- Spine of a small spring clutch in a toy's gearbox. It lines up the clutch's parts and takes the spring's reaction.
- Datum: the end that is pressed into the output hub, x along the shaft.
- Hub: acetal, bore 1.98 mm, gripping from x 0 to 4.5, with a floor at x 0.
- Gear wheel: bore 2.1, turning and sliding about x 11.5 to 18. Its teeth push sideways with up to 6.7 N.
- Spring collar: bore 2.1. It must be stopped at x 23.5 against 10 to 14 N, by something no wider than 3.2 and no longer than 0.7.
- Gearbox wall: a blind 2.1 bearing from x 24.5 to 29.7.
- The wheel, spring and collar go on from the hub's end.
- 18 rpm, indoors. 100,000 a year.

On the shaft, the spring's length depends on one distance, from the hub's floor to the collar's stop; hub, wheel and collar each add a length of their own. Making the stop part of the shaft fixes that distance in one piece; a loose clip would add its own tolerance and could come off.

The shaft is 2 mm wire, 29 mm long, with a flange 3.2 across and 0.6 thick at x 23.5. The flange holds only about 3 mm³ more than the wire, which is 0.9 mm of its length, so it can be upset cold. Soft C10C steel suits this. The hub's end is knurled for grip, as the spring pulls the shaft out of the hub with up to 14 N, and the whole is nickel plated against rust. A plain end would have only 0.02 mm of interference in the 1.98 bore, which tolerances and the acetal's creep can use up. The fine crossed knurl from x 0.5 to 4.5 is 2.03 to 2.05 mm over its crests when plated: 0.05 to 0.07 mm more than the hub's bore, while the 2.1 bores still pass over it with at least 0.05 mm to spare. The program draws the knurl as a smooth band over its crests, 2.04 mm across.

With 6.7 N near the middle of the 25 mm between the centres of its two supports, the bending moment is about 6.7 × 25 / 4 = 42 N mm, and the stress 42 / 0.785 = 53 MPa, low for this steel.

Chamfers of 0.3 mm at both ends lead it into hub and wall. It stops 0.7 mm short of the wall's blind end, so it can't be squeezed endwise.

CAD program (build123d, mm):

```python
"""Clutch shaft. z is the brief's x, with 0 at the hub's end; the constants ending in _X count from 14 mm before that end."""

from collections import namedtuple
from math import radians, tan
from build123d import *

Bow = namedtuple("Bow", "x y")  # in an outline: a point on the arc between its two neighbours
FINE_DRAFT = 0.6  # ribs and bores
FACE = 3
SHAFT_D = 2
AXLE_CHAMFER = 0.3
CLUTCH_WHEEL_X = 28.3
CLUTCH_SPRING_L = 5
CLUTCH_SHAFT_X = (14, 43)
KNURL, KNURL_D = (0.5, 4.5), 2.04  # from the hub's end; over the crests when plated, 2.03 to 2.05
CLUTCH_COLLAR_X = CLUTCH_WHEEL_X + FACE + CLUTCH_SPRING_L
SHAFT_FLANGE_D, SHAFT_FLANGE_X = 3.2, (CLUTCH_COLLAR_X + 1.2, CLUTCH_COLLAR_X + 1.8)


def outline(*points, plane=Plane.XY):
    """A face inside these points. A third number rounds that corner."""
    with BuildSketch(plane) as sketch:
        with BuildLine():
            for here, there, beyond in zip(points, points[1:] + points[:1], points[2:] + points[:2]):
                if isinstance(there, Bow):
                    ThreePointArc(here[:2], tuple(there), beyond[:2])
                elif not isinstance(here, Bow):
                    Line(here[:2], there[:2])
        make_face()
        for x, y, radius in (p for p in points if len(p) == 3):
            fillet(sketch.vertices().sort_by_distance((x, y, 0))[0], radius)
    return sketch.sketch


def turned(*profile, at=(0, 0)):
    """A profile of (radius, z) revolved about a line along z."""
    with BuildPart() as body:
        revolve(outline(*profile, plane=Plane.XZ), Axis.Z)
    return Pos(*at) * body.part


def pin(at, d, start, end, angle=FINE_DRAFT, bevel=0, mouth=0):
    """A boss or a core pin: d across at start, narrowing toward end. bevel breaks its end; mouth gives the hole a lead-in."""
    way = 1 if end > start else -1
    radius = lambda z: d / 2 - abs(z - start) * tan(radians(angle))
    first = [(d / 2 + mouth, start), (radius(start + way * mouth), start + way * mouth)] if mouth else [(d / 2, start)]
    last = [(radius(end - way * bevel), end - way * bevel), (radius(end) - bevel, end)] if bevel else [(radius(end), end)]
    return turned((0, start), *first, *last, (0, end), at=at)


def axle(length):
    with BuildPart() as rod:
        Cylinder(SHAFT_D / 2, length, align=(Align.CENTER, Align.CENTER, Align.MIN))
        chamfer(rod.edges().filter_by(GeomType.CIRCLE), AXLE_CHAMFER)
    return rod.part


start, end = CLUTCH_SHAFT_X
with BuildPart() as shaft:
    add(axle(end - start))
    add(pin((0, 0), SHAFT_FLANGE_D, *[x - start for x in SHAFT_FLANGE_X], angle=0))
    add(pin((0, 0), KNURL_D, *KNURL, angle=0))  # a fine crossed knurl, drawn as a band over its crests

result = shaft.part
```
